This is the lower link of a parallelogram that lets a leg orthosis rise and fall with the patient's pelvis. From the rear pivot, the front pivot lies 449 mm ahead; both take welded hubs of 31.8 mm outside diameter, in forks 60 mm wide inside. A 10 mm stop pin crosses the link 55 mm behind the rear pivot. Straps are held by M6 through-bolts 35 and 270 mm ahead of it, and by an M5 button on one side at 124 mm. A 5 mm lock sector is welded on top, from 18 mm ahead of the front pivot to 95 mm behind it; clamped to the front fork, it holds the link at any height. With the orthosis removed, a gas spring drives the link against its stop with about 130 N·m, or against the clamped lock with up to 167 N·m. Forty a year.

A link that only pulled and pushed could be a flat bar, but the stop and the lock also bend it. At the rear pivot 130 N·m meets the section weakened by the hub's hole. A 50 × 40 × 3 mm tube keeps about 5,930 mm³ there without counting the hub, which makes 22 MPa. Of the lock's 167 N·m, 167 × 354 / 449 = 132 N·m reach the bare tube behind the sector, where it has about 6,590 mm³: 20 MPa.

The 40 mm side lies across the fork and leaves 10 mm free on each side. The tube runs 15 mm past the stop pin and 24 mm past the front pivot, 543 mm in all.

The stop pin takes 130 / 0.055 = 2.4 kN on two 3 mm walls, or 39 MPa, so its hole is a press fit and cannot hammer loose. The hub holes are 32 mm, which leaves 0.2 mm for lining up before welding. Across the 40 mm tube that play lets a hub lean by 0.3°, so the S235 tube is sawn and drilled, and a welding jig with a pin through each hub keeps the pivots parallel.

The model, in OpenSCAD:

```openscad
// Lower arm.

$fn = 96;

clear_6 = 6.6;
press = 0.02;
pin = 10;
pin_seat = pin - press;
fork_half = 30;
arm_length = 449;
arm_tube = [50, 40, 3, 5];  // width, height, wall, corner radius
arm_overhang = 24;
arm_boss = 32;
arm_stop = 55;
parking_strap_screws = [35, 270];
parking_reach = 146;
eps = 0.01;

module centred(width, height, radius) {
    offset(r = radius)
        square([width - 2 * radius, height - 2 * radius], center = true);
}

module box_tube(section, start, end) {
    width = section[0];
    height = section[1];
    wall = section[2];
    radius = section[3];
    translate([0, 0, start])
        difference() {
            linear_extrude(end - start)
                centred(width, height, radius);
            translate([0, 0, -eps])
                linear_extrude(end - start + 2 * eps)
                    centred(width - 2 * wall, height - 2 * wall, max(radius - wall, 0));
        }
}

// Holes at heights z that start at y and run along -Y.
module drill(diameter, heights, y = fork_half, depth = 2 * fork_half) {
    for (z = heights)
        translate([0, y, z])
            rotate([90, 0, 0])
                cylinder(d = diameter, h = depth);
}

module lower_arm() {
    difference() {
        box_tube(arm_tube, -arm_stop - 15, arm_length + arm_overhang);
        drill(arm_boss, [0, arm_length]);
        drill(pin_seat, [-arm_stop]);
        drill(clear_6, parking_strap_screws);
        // Through the -Y wall only
        drill(5, [parking_strap_screws[1] - parking_reach], y = 0, depth = fork_half);
    }
}

lower_arm();
```
